- Upright wall of a cover that keeps spatter off a servo motor beside a lifting column. The cover rides with the motor. 100 a year.
- Datum: column front x = 0, column centre plane y = 0, motor axis height z = 0.
- Motor: axis along x at y = -350, rear end at x = -60; its plugs reach up to z = 101. An adapter ahead of it is 221 mm across.
- The wall ends on the rear face of a mounting plate at x = 305, which has three M6 threads at y = -575, z = -130, 0 and 130. That plate's edge is at y = -613.
- Separate lids close top and bottom at z = ±181.
- It passes the column's side at y = -192 and a cable tray whose front edge is at x = -146.
- One person must be able to pull the cover off sideways.

A cover that is lifted by hand and only meets spatter wants thin steel: plastic would burn and thick plate would be heavy. I use 2 mm DC01, one blank cut by laser and folded with four bends, then powder-coated once the lids are welded on.

The wall is 362 mm high. Its back stands at x = -110, 48 mm behind the motor inside and 36 mm ahead of the cable tray. The long side is at y = -560, well outside the adapter. Between them a 115 mm bevel replaces the outer rear corner, where the motor needs no room and people walk past.

At the front a 27 mm flange turns outward and lies flat on the mounting plate, with three 6.6 mm holes. At the other end a 40 mm return stiffens the free edge and stays 19 mm off the column. The return ends 10 mm behind the motor's end, so the cover pulls straight off sideways.

The part in FreeCAD (millimetres):

```python
"""Motor cover wall."""

import math
import FreeCAD as App
import Part
from FreeCAD import Vector

CLEARANCE = {4: 4.5, 5: 5.5, 6: 6.6, 8: 9.0, 10: 11.0, 12: 13.5, 16: 17.5}  # ISO 273 medium


def grid(xs, ys):
    return [(x, y) for x in xs for y in ys]


def row(count, pitch, centre=0):
    return [centre + (k - (count - 1) / 2) * pitch for k in range(count)]


SHEET_T, SHEET_BEND = 2, 2
CROSS_FRONT = 192
BACK_T = 17
FRONT_FACE = 335
FRONT_T = 30
BOX_X = (CROSS_FRONT + BACK_T, FRONT_FACE - FRONT_T)
HOOD_SIDE, HOOD_REAR, HOOD_INNER, HOOD_BEVEL, HOOD_HALF = -560, -110, -211, 115, 181
HOOD_RETURN = 40
HOOD_FLANGE = 27
HOOD_SCREWS = grid([-575], row(3, 130))


def outline(points, rounds=()):
    """A polygon, with (corner's index, radius) for each corner that is rounded."""
    count = len(points)
    radii = {index % count: radius for index, radius in rounds}
    arcs, starts, ends = [], [], []
    for k, point in enumerate(points):
        if k not in radii:
            starts.append(point)
            ends.append(point)
            arcs.append(None)
            continue
        radius = radii[k]
        back = (points[k - 1] - point).normalize()
        ahead = (points[(k + 1) % count] - point).normalize()
        half = back.getAngle(ahead) / 2
        start = point + back * (radius / math.tan(half))
        end = point + ahead * (radius / math.tan(half))
        middle = point + (back + ahead).normalize() * (radius / math.sin(half) - radius)
        starts.append(start)
        ends.append(end)
        arcs.append(Part.Arc(start, middle, end).toShape())
    edges = []
    for k in range(count):
        if arcs[k]:
            edges.append(arcs[k])
        edges.append(Part.LineSegment(ends[k], starts[(k + 1) % count]).toShape())
    return Part.Face(Part.Wire(edges))


def folded(points, t=SHEET_T, radius=SHEET_BEND):
    """The section of a bent sheet: one surface runs through the points, the metal lies to its left."""
    points = [Vector(x, y, 0) for x, y in points]
    ways = [(b - a).normalize() for a, b in zip(points, points[1:])]
    lefts = [Vector(-way.y, way.x, 0) for way in ways]
    mitres = [lefts[0], *((a + b) * (1 / (1 + a.dot(b))) for a, b in zip(lefts, lefts[1:])), lefts[-1]]
    other = [point + mitre * t for point, mitre in zip(points, mitres)]
    rounds = []
    for k, (a, b) in enumerate(zip(ways, ways[1:]), 1):
        turns_left = a.cross(b).z > 0
        rounds += [(k, radius + t * turns_left), (-k - 1, radius + t * (not turns_left))]
    return outline([*points, *other[::-1]], rounds)


def hood_corners():
    return [(HOOD_REAR, HOOD_INNER), (HOOD_REAR, HOOD_SIDE + HOOD_BEVEL), (HOOD_REAR + HOOD_BEVEL, HOOD_SIDE)]


front = BOX_X[1] - SHEET_T
corners = [(HOOD_REAR + HOOD_RETURN, HOOD_INNER), *hood_corners(), (front, HOOD_SIDE), (front, HOOD_SIDE - HOOD_FLANGE)]
section = folded(corners).translated(Vector(0, 0, -HOOD_HALF))
wall = section.extrude(Vector(0, 0, 2 * HOOD_HALF))
for y, z in HOOD_SCREWS:
    wall = wall.cut(Part.makeCylinder(CLEARANCE[6] / 2, SHEET_T + 2, Vector(front - 1, y, z), Vector(1, 0, 0)))

result = wall
Part.show(result)
```
